The right leg swings fore and aft on this lug, which hangs under a flat flange. Datum: the swing axis and the end face of the leg's reducer output. "In" means toward the robot's middle.

- Output: 46 mm across, ten M4 threads on a 34 circle, the first at 18° from straight below the axis.
- Support pin: 12 mm spigot, 12 long, pressed in from 38.5 in.
- A rubber-sleeved post on the leg, 11 across at radius 23, reaches 5.5 past that inner end. It starts straight below the axis and must be stopped 1.5° beyond 90° each way.
- Flange underside: 38 above. M5 clearance holes: 33.5 in and 6 in at 24 forward; 33.5 in at 2 forward. A drive covers the flange's rear, so there it has M5 threads from below, 32.5 and 21 in, 44 back. Holes for 4 mm pins: 20 in, 26 forward; 34.5 in, 9 back.

Load: 107 N m about the axis and 510 N upward. Ten a year.

The lug turns a round joint into a flat mounting, so I mill it from one block of 7075: a 64 mm wide hub with a flat top, 40.5 mm long.

The reducer's output sits in a 2 mm recess against an 8 mm web, held by ten M4 screws from inside. To reach them the hub is hollow, with a round wall 3 mm thick. An 18 mm boss in the middle takes the support pin.

Two solid lugs stay in the hollow. The leg's post meets them 1.5° past 90° each way, so the end stops need no extra pieces.

Three M5 screws come down through the flange into the lug. At the rear that way is blocked, so an 8 mm thick ear reaches 52 mm back and is screwed up from below. Front and rear screws are 68 mm apart, so the peak torque pulls with 107 / 0.068 = 1.6 kN, shared by two screws. Spring pins keep the lug from creeping. A pocket in the top saves weight.

The four recesses in the front are 1.5 mm deep, because the wall is only 3 mm thick: at 4 mm deep the lower two would break through into the hollow, in slits about 2 mm high. At 1.5 mm deep they leave 1.5 mm of wall.

The part in FreeCAD (millimetres):

```python
"""Right hip lug.

The swing axis is y = z = 0, with z up. x runs outward from the robot's middle, so the end face of the reducer's output lies at x = 105.
The left lug is drawn first, with y to the back; the mirroring at the end makes it the right one, in which y points forward."""

import math
import FreeCAD as App
import Part
from FreeCAD import Vector

R6 = 3.2
R10 = 5.2
R12 = 6.2
RUN = 0.05
PIN_HOLE = 4.05                                         # H12, for a spring pin ISO 8752 of 4
LEAD = 0.4                                              # lead-in chamfer
OVERRUN = 3                                             # degrees from the end of a range to its stop; a bumper meets its lug half way
PITCH = {2: 0.4, 2.5: 0.45, 3: 0.5, 4: 0.7, 5: 0.8, 6: 1}
CLEARANCE = {2: 2.4, 2.5: 2.9, 3: 3.4, 4: 4.5, 5: 5.5, 6: 6.6}
X, Y, Z = Vector(1, 0, 0), Vector(0, 1, 0), Vector(0, 0, 1)


def outline(*corners):
    """A closed outline through corners (u, v) or (u, v, radius)."""
    points, bends = [Vector(c[0], c[1], 0) for c in corners], []
    for k, corner in enumerate(corners):
        here, radius = points[k], corner[2] if len(corner) > 2 else 0
        if not radius:
            bends.append((here, None, here))
            continue
        back, ahead = points[k - 1] - here, points[(k + 1) % len(points)] - here
        back.normalize()
        ahead.normalize()
        half = back.getAngle(ahead) / 2
        leg, rise = radius / math.tan(half), radius / math.sin(half) - radius
        inward = back + ahead
        inward.normalize()
        bends.append((here + back * leg, here + inward * rise, here + ahead * leg))
    edges = []
    for (start, middle, end), following in zip(bends, bends[1:] + bends[:1]):
        if middle is not None:
            edges.append(Part.Arc(start, middle, end).toShape())
        if (following[0] - end).Length > 1e-6:
            edges.append(Part.LineSegment(end, following[0]).toShape())
    return Part.Face(Part.Wire(edges))


def rect(u0, u1, v0, v1, radius=0):
    return outline((u0, v0, radius), (u1, v0, radius), (u1, v1, radius), (u0, v1, radius))


def twin(*corners):
    """An outline that is symmetric about u = 0, from its right half."""
    return outline(*corners, *((-c[0], *c[1:]) for c in reversed(corners)))


def extrude_x(face, x0, x1):
    """The face is a side view: (y, z)."""
    face.Placement = App.Placement(Vector(x0, 0, 0), App.Rotation(Vector(1, 1, 1), 120))
    return face.extrude(X * (x1 - x0))


def extrude_y(face, y0, y1):
    """The face is a front view: (x, z)."""
    face.Placement = App.Placement(Vector(0, y0, 0), App.Rotation(X, 90))
    return face.extrude(Y * (y1 - y0))


def extrude_z(face, z0, z1):
    """The face is a plan: (x, y)."""
    face.Placement = App.Placement(Vector(0, 0, z0), App.Rotation())
    return face.extrude(Z * (z1 - z0))


def clearance_holes(d, grip, facing, places):
    """Each place lies under a head, with facing pointing out of it; grip is what the screw clamps."""
    return [Part.makeCylinder(CLEARANCE[d] / 2, grip + 1, p - facing * (grip + 0.5), facing) for p in places]


def tapped_holes(d, length, grip, places):
    """Blind holes run on past the screw's tip and end in the drill's point."""
    core, mouth = (d - PITCH[d]) / 2, 0.5 - grip
    thread = -length - 2 * PITCH[d]
    floor = thread - 2 * PITCH[d]
    point = core / math.tan(math.radians(70))
    holes = []
    for p in places:
        holes.append(Part.makeCylinder(d / 2, mouth - thread, p + Z * thread))
        holes.append(Part.makeCylinder(core, mouth - floor, p + Z * floor))
        holes.append(Part.makeCone(0, core, point, p + Z * (floor - point)))
    return holes


def pin_holes(length, sink, places, beyond=1):
    """For spring pins, which are listed like screws; the same cut serves both pieces that a pin passes."""
    return [Part.makeCylinder(PIN_HOLE / 2, length + beyond + sink + 1, p - Z * (length + beyond)) for p in places]


BUMPER = (11, 6)
BUMPER_REACH = 23                                       # from the joint's axis

LARGE_GEAR = {"length": 38, "output": 46, "output_pcd": 34, "output_holes": 10}
RECESS = 2

IDLER_SPIGOT = (12, 12)
CHEEK_X = (54, 65)
HUB_X = (66.5, 107)
PLATE_X = (143, 151)
HUB_R = 32
HUB_WEB, HUB_BOSS = 8, 18
BEAM_WALL = 3


def output_seat(g):
    """A bore with a lead-in at its mouth, and the holes for the output's screws."""
    r, floor = (g["output"] + RUN) / 2, PLATE_X[0] - g["length"]
    places = []
    for k in range(g["output_holes"]):
        a = 2 * math.pi * k / g["output_holes"]
        places.append(Vector(floor - HUB_WEB, g["output_pcd"] / 2 * math.cos(a), g["output_pcd"] / 2 * math.sin(a)))
    return [
        Part.makeCylinder(r, RECESS, Vector(floor, 0, 0), X),
        Part.makeCone(r, r + LEAD, LEAD, Vector(floor + RECESS - LEAD, 0, 0), X),
    ] + clearance_holes(4, HUB_WEB, -X, places)


def hub(top):
    """The end of a link that the next gear's output is screwed to. It is hollow round the idler pin's boss, with a lug for the cheek's bumper past each end of the span."""
    r, past = HUB_R - BEAM_WALL, math.radians(OVERRUN / 2) + math.asin(BUMPER[0] / 2 / BUMPER_REACH)
    lug = 21                                            # from the axis to the lug's inner side
    hollow = twin(
        (r, -r, r),
        (r, r * math.tan(past), R10),
        (lug * math.cos(past), lug * math.sin(past)),
        ((lug - top * math.sin(past)) / math.cos(past), top, R10),
    )
    x0, x1 = CHEEK_X[1], HUB_X[1] - RECESS - HUB_WEB
    boss = Part.makeCylinder(HUB_BOSS / 2, x1 - x0, Vector(x0, 0, 0), X)
    spigot = Part.makeCylinder(IDLER_SPIGOT[0] / 2, HUB_X[1] - HUB_X[0], Vector(HUB_X[0], 0, 0), X)
    return [extrude_x(hollow, x0, x1).cut(boss)] + output_seat(LARGE_GEAR) + [spigot]


FLANGE_Z = (38, 49)                                     # above the hip pitch axis
LUG_SCREWS = [Vector(x, y, FLANGE_Z[0] + 5.5) for x, y in ((71.5, -24), (99, -24), (71.5, -2))]
LUG_PINS = [Vector(x, y, FLANGE_Z[0] + 8) for x, y in ((85, -26), (70.5, 9))]
LUG_EAR = (90, 52, 8)                                   # behind the yaw gear the lug is screwed on from below: as far as x and y, thickness
LUG_EAR_SCREWS = [Vector(x, 44, FLANGE_Z[0] - LUG_EAR[2]) for x in (72.5, 84)]


def make_left_hip_lug():
    piece = extrude_x(twin((HUB_R, -HUB_R, HUB_R), (HUB_R, FLANGE_Z[0])), *HUB_X)
    ear = Part.makeBox(LUG_EAR[0] - HUB_X[0], LUG_EAR[1], LUG_EAR[2], Vector(HUB_X[0], 0, FLANGE_Z[0] - LUG_EAR[2]))
    piece = piece.fuse(ear).removeSplitter()

    cuts = hub(21)
    cuts.append(extrude_z(rect(78, HUB_X[1] - 3, -17, HUB_R - 4, R12), 25, FLANGE_Z[0]))
    for x0, x1 in ((77, 88), (91, 103)):
        for z0, z1 in ((2, 11), (14, 21)):
            cuts.append(extrude_y(rect(x0, x1, z0, z1, R6), BEAM_WALL / 2 - HUB_R, -HUB_R))       # half way into the wall; the hollow lies behind it
    cuts += tapped_holes(5, 16, 5.5, LUG_SCREWS)
    cuts += pin_holes(16, 3, LUG_PINS)
    cuts += clearance_holes(5, LUG_EAR[2], -Z, LUG_EAR_SCREWS)
    for cut in cuts:
        piece = piece.cut(cut)
    return piece.removeSplitter()


part = make_left_hip_lug()

result = part.mirror(Vector(0, 0, 0), Y)
Part.show(result)
```
